This shaft carries the cranks, pinion and load brake of a hand winch. Positions are in mm from its middle, right positive.

- Flanged bushes, 18 mm bore, from 65 to 83 on both sides.
- Cranks, 8 mm thick with a 13.25 mm square hole, from 102 to 110 on both sides, each held by an M12 washer and lock nut.
- Pinion with M24 x 3 internal thread, from -44 to 0.5. It screws right to squeeze the brake, and follows as the two discs, each 3 mm thick, wear.
- Ratchet and discs, bores over 24 mm, up to 12.5.
- Pressure plate, 24.05 mm bore, from 12.5, with a 6 mm cross pin at 25.5.
- Collar, 18 mm bore, from -45 to -64.6, with a 6 mm cross pin at -54.8. It needs a firm seat.
- Torque up to 56 N·m, possibly all from one crank.
- Greased, unsealed; 1,500 a year.

Three diameters, each stepping down outward, let every part slide on from an end. The middle is 24 mm, from -45 to 64.6. Its left shoulder seats the collar, and its right one runs against the bush flange with 0.4 mm of float. The full M24 x 3 thread runs on to 6.5, under the first disc and half of the ratchet, so the pinion can follow 6 mm of wear, all that the two discs can lose between them. A thread that ended with the first disc, at 3.5, would let it follow only 3 mm, and once the pinion runs out of thread the brake no longer closes and the load can drop. The model below draws no thread, but a comment gives its length.

The journals are 17.96 mm, for the 18 mm bushes. Near each end a 13 mm square is milled from the journal. It is 7.5 mm long, shorter than the crank is thick, so the nut clamps the crank and not the shaft. Beyond it are M12 ends, out to 129.

With all 56 N·m on one crank, the square sees about 122 MPa of shear. The pinion also bends the shaft near the collar's pin hole. I therefore use quenched and tempered 42CrMo4, turned, milled and cross-drilled, with zinc plating masked where the fits are close.

The part in FreeCAD (millimetres):

```python
"""Winch shaft."""

import FreeCAD as App
import Part
from FreeCAD import Vector

PLATE_T = 6
SHAFT_D = 24
SHAFT_X = 64.6
JOURNAL_D = 17.96
SHAFT_SQUARE = 13
SHAFT_END = 129
PINION_X = (-44, -30, -5.5)
BRAKE_T = 6
DISC_T = 3
HUB_L = 14
COLLAR_X = PINION_X[0] - 1  # the collar ends the pinion's unscrewing
COLLAR_L = SHAFT_X + COLLAR_X
RATCHET_X = PINION_X[2] + BRAKE_T + DISC_T
PRESSURE_X = RATCHET_X + PLATE_T + DISC_T
CRANK_X = 102
CRANK_T = 8

CRANK_SEAT, BRAKE_PIN_X = CRANK_X + CRANK_T - 0.5, (PRESSURE_X + BRAKE_T + HUB_L / 2, COLLAR_X - COLLAR_L / 2)

shaft = Part.makeCylinder(12 / 2, 2 * SHAFT_END, Vector(0, 0, -SHAFT_END))
journal = Part.makeCylinder(JOURNAL_D / 2, 2 * CRANK_SEAT, Vector(0, 0, -CRANK_SEAT))
# the M24 x 3 thread isn't drawn: it is full from COLLAR_X to RATCHET_X + DISC_T (6.5), to follow the wear of both discs
collar = Part.makeCylinder(SHAFT_D / 2, SHAFT_X - COLLAR_X, Vector(0, 0, COLLAR_X))

# flats for the crank at each end
flats = Part.makeBox(
    SHAFT_D, SHAFT_D, CRANK_SEAT - CRANK_X, Vector(-SHAFT_D / 2, -SHAFT_D / 2, CRANK_X)
).cut(
    Part.makeBox(
        SHAFT_SQUARE, SHAFT_SQUARE, CRANK_SEAT - CRANK_X, Vector(-SHAFT_SQUARE / 2, -SHAFT_SQUARE / 2, CRANK_X)
    )
)

# cross holes for the brake pins
pins = [
    Part.makeCylinder(3, 2 * SHAFT_D, Vector(-SHAFT_D, 0, x), Vector(1, 0, 0))
    for x in BRAKE_PIN_X
]

result = shaft.fuse(journal).fuse(collar)
result = result.cut(flats).cut(flats.mirror(Vector(0, 0, 0), Vector(0, 0, 1)))
for pin in pins:
    result = result.cut(pin)

Part.show(result)
```
